The lid flange of a flameproof steel tub overhangs the side wall, and needs a support midway between the wheels on each side.

- The wall is vertical and 7.94 thick. The flange lies square to it, is 25 thick and overhangs by 28. A weld runs along the outer corner between them, and must not be interrupted.
- The nearest lid screw stands 11 outside the wall. In the pressure test it pulls the flange upward with about 9 kN.
- Hoses pass along the wall from 102 below the flange's underside downward.
- Up to 60 outward from the wall is free.
- Outdoors, painted with the tub.
- 100 a year.

The support has to tie the flange's edge down to the wall, so a flat plate standing square to both does the job. I laser-cut it from 7.94 plate, as thick as the wall, in S235, which welds readily.

Its top edge ends 26 from the wall, 2 short of the flange's rim, which leaves a ledge for the weld. The pull acts 11 from the wall, and the 87.5 of edge along the wall turns this moment into a low stress along the wall weld. The whole height of 97.5 ends the plate above the hoses.

Below the flange the outline widens to 46, with corners rounded by 20 and 8. The plate is symmetrical through its thickness, so one cut part serves left and right.

The weld between wall and flange needs room: a square inner corner would ride on the bead or interrupt the seam. So that corner is cut off by 10 × 45°, and the plate is set only after the seam has been run right through. The top edge then keeps 16, with its middle 18 from the wall, while the pull acts at 11. Alone under the whole 9 kN, this edge would see an average of 9,000 / (16 × 7.94) = 71 MPa, and bending would add 9,000 × 7 × 6 / (7.94 × 16²) = 186 at its inner end: 257 in all, above the 235 at which S235 yields. So it relies on the seam to share the pull. Between the middle of the wall, 4 behind its face, and the middle of the edge, the plate's share is 9 × 15 / 22 = 6.1 kN, or 6,100 / (16 × 7.94) = 48 MPa, well under 235.

The model, in CadQuery:

```python
"""Gusset. The origin is its lower corner at the wall; x points outward, and y up to the flange's underside."""

import cadquery as cq

WALL = 7.94
DECK_Z, LID_T, FLANGE_T = 438, 15.5, 25
JOINT_Z = DECK_Z - LID_T
FLANGE_Z = JOINT_Z - FLANGE_T
GUSSET_W = (26, 46)
GUSSET_Z = 300
GUSSET_ARM = 32
GUSSET_CUT = 10  # room for the weld between wall and flange, which is run first


high = FLANGE_Z - GUSSET_Z
gusset = (
    cq.Workplane("XY")
    .polyline([
        (0, 0),
        (GUSSET_W[1], 0),
        (GUSSET_W[1], high - GUSSET_ARM),
        (GUSSET_W[0], high),
        (GUSSET_CUT, high),
        (0, high - GUSSET_CUT),
    ])
    .close()
    .extrude(WALL)
    .edges(cq.selectors.NearestToPointSelector((GUSSET_W[1], 0, WALL / 2)))
    .fillet(8)
    .edges(cq.selectors.NearestToPointSelector((GUSSET_W[1], high - GUSSET_ARM, WALL / 2)))
    .fillet(20)
)

result = gusset
```
